- Keeps a squeeze tool's handles shut in its case; a finger flicks it off after a slight squeeze.
- Datum (mm): the centre of the eye on the lower handle in which it hinges. The eye is 4 thick with a 4.0 hole and an outer radius of 5.
- Upper handle, latched: its crown is 40.1 from the datum where the latch lies, and it is 16.4 wide there. Its soft, rounded shoulders, 8.1 to each side of the middle, are 38.5 above the datum. Its end corner is 15 behind and 38.9 above the datum, measured along and square to that handle.
- A squeeze lowers that end by about 8.5.
- A spring lifts the upper handle with about 5 N.
- It must not swing off by itself, and it is fitted last, through the closed eye.
- 20,000 a year, some damp.

5 N is a light load, so a loop of 1.6 mm spring steel wire is ample. It is bent in one plane, then nickel plated and baked.

The reach does the latching. Inside, the crossbar is 41.4 mm from the eye's centre: more than the crown's 40.1 mm, less than the end corner's 41.7 mm. The loop therefore drops over the handle but catches on its end until a squeeze brings that down. The latched handle rests in the bends beside the crossbar, not on the crossbar itself: 8.1 mm from the middle their inside is 38.4 mm up, and the soft shoulders there are at 38.5 mm.

The loop is 18.4 mm wide inside round the 16.4 mm handle, and narrows to 8.8 mm at the eye, which is 4 mm thick. The tightest bends, at the foot, have an inside radius of 2.4 mm, 1.5 times the wire.

The wire's ends butt on one long side, with a gap of 0.2 mm. The loop can thus be threaded through the eye while open, and then closed.

The part in OpenSCAD (millimetres):

```openscad
// Latch loop.

$fn = 96;

LATCH_WIRE = 1.6;
LATCH_BUTT = 23;
LATCH_GAP = 0.2;
LATCH_CORNERS = [[5.2, 1.2, 3.2], [5.2, 12, 8], [10, 20, 8], [10, 42.2, 7.5]];

function unit(v) = v / norm(v);

// Stations [x, y, heading] along the arc that rounds a corner.
function bend(before, corner, after, radius) =
    let (
        back = unit(before - corner),
        ahead = unit(after - corner),
        angle = acos(back * ahead),
        centre = corner + unit(back + ahead) * radius / sin(angle / 2),
        side = sign(cross(-back, ahead)),
        heading = atan2(-back.y, -back.x),
        turn = side * (180 - angle),
        steps = ceil(abs(turn) * $fn / 360)
    )
    [
        for (i = [0:steps])
            let (h = heading + turn * i / steps)
            [
                centre.x + side * radius * sin(h),
                centre.y - side * radius * cos(h),
                h
            ]
    ];

// In its own plane, with the eye's centre at the origin; the ends butt on the long side at +X.
function latch_path() =
    let (
        top = LATCH_CORNERS[len(LATCH_CORNERS) - 1],
        corners = [
            for (i = [2:-1:0]) LATCH_CORNERS[i],
            for (c = LATCH_CORNERS) [-c[0], c[1], c[2]],
            top
        ],
        start = [top[0], LATCH_BUTT],
        end = [top[0], LATCH_BUTT + LATCH_GAP],
        points = [start, for (c = corners) [c[0], c[1]], end]
    )
    [
        [start.x, start.y, -90],
        for (i = [0:len(corners) - 1])
            each bend(points[i], points[i + 1], points[i + 2], corners[i][2]),
        [end.x, end.y, -90]
    ];

// Round wire of diameter d along the stations of a flat path.
module wire(path, d) {
    n = $fn;
    last = len(path) - 1;

    polyhedron(
        points = [
            for (p = path, j = [0:n - 1])
                let (a = 360 * j / n, across = d / 2 * cos(a))
                [
                    p[0] + across * sin(p[2]),
                    p[1] - across * cos(p[2]),
                    d / 2 * sin(a)
                ]
        ],
        faces = [
            [for (j = [n - 1:-1:0]) j],
            for (i = [0:last - 1], j = [0:n - 1])
                let (k = (j + 1) % n)
                [i * n + j, i * n + k, (i + 1) * n + k, (i + 1) * n + j],
            [for (j = [0:n - 1]) last * n + j]
        ],
        convexity = 6
    );
}

path = latch_path();
d = LATCH_WIRE;

wire(path, d);
```
